The wire feeder of a welding robot rides on the elbow, mostly behind it. Design the piece between them.

Datum: the elbow's axis, with y to the rear and z up. The elbow has a machined pad at z = 98, about 85 wide, which ends near y = 60. It has M8 threads at x = ±24, y = ±35. The feeder stands on four feet at z = 110, with M6 threads facing down at x = ±50, y = 110 and 245. Its case, 160 wide, starts at y = 10 with its underside at z = 120.

The feeder weighs 6 kg, centred at y = 175, and its hoses pull down with 50 N at y = 335. The arm throws both about at up to 3 g. Every kilogram here loads two joints. Quantity: 120 a year.

Pad and feet are 12 mm apart in height, so a flat plate 12 thick bridges them with no spacers.

At the pad's end the load is 3 x (59 x 0.115 + 50 x 0.275) = 62 N m. A plate 140 wide bends to 62,000 / (140 x 12² / 6) = 18 MPa, which 6061-T6 carries many times over. The plate weighs about 1.5 kg; in steel it would be 4.3.

It runs from y = -58 to 265, 20 past the last feet. The M8 screws go in from above, before the feeder: their heads are 8 high, and the feet hold the case 10 above the plate, so they clear it by 2. The M6 screws come up from below, where the plate overhangs the elbow and a key can reach.

The outline, with 10 mm corners, is laser cut, and the eight plain holes are drilled in a jig.

The model, in CadQuery:

```python
"""Feeder plate."""

import cadquery as cq

CLEARANCE = {6: 6.6, 8: 9}


def grid(us, vs):
    return [(u, v) for u in us for v in vs]


ELBOW_PAD = 98
FEEDER_PLATE_T, FEEDER_PLATE_W, FEEDER_PLATE_YS, FEEDER_PLATE_SCREWS, FEEDER_FEET = 12, 140, (-58, 265), ((-24, 24), (-35, 35)), ((-50, 50), (110, 245))

plate = (
    cq.Workplane("XY", origin=(0, FEEDER_PLATE_YS[0], ELBOW_PAD))
    .box(FEEDER_PLATE_W, FEEDER_PLATE_YS[1] - FEEDER_PLATE_YS[0], FEEDER_PLATE_T, centered=(True, False, False))
    .edges("|Z")
    .fillet(10)
    .faces(">Z")
    .workplane(origin=(0, 0, 0))
    .pushPoints(grid(*FEEDER_PLATE_SCREWS))
    .hole(CLEARANCE[8])
    .pushPoints(grid(*FEEDER_FEET))
    .hole(CLEARANCE[6])
)

result = plate
```
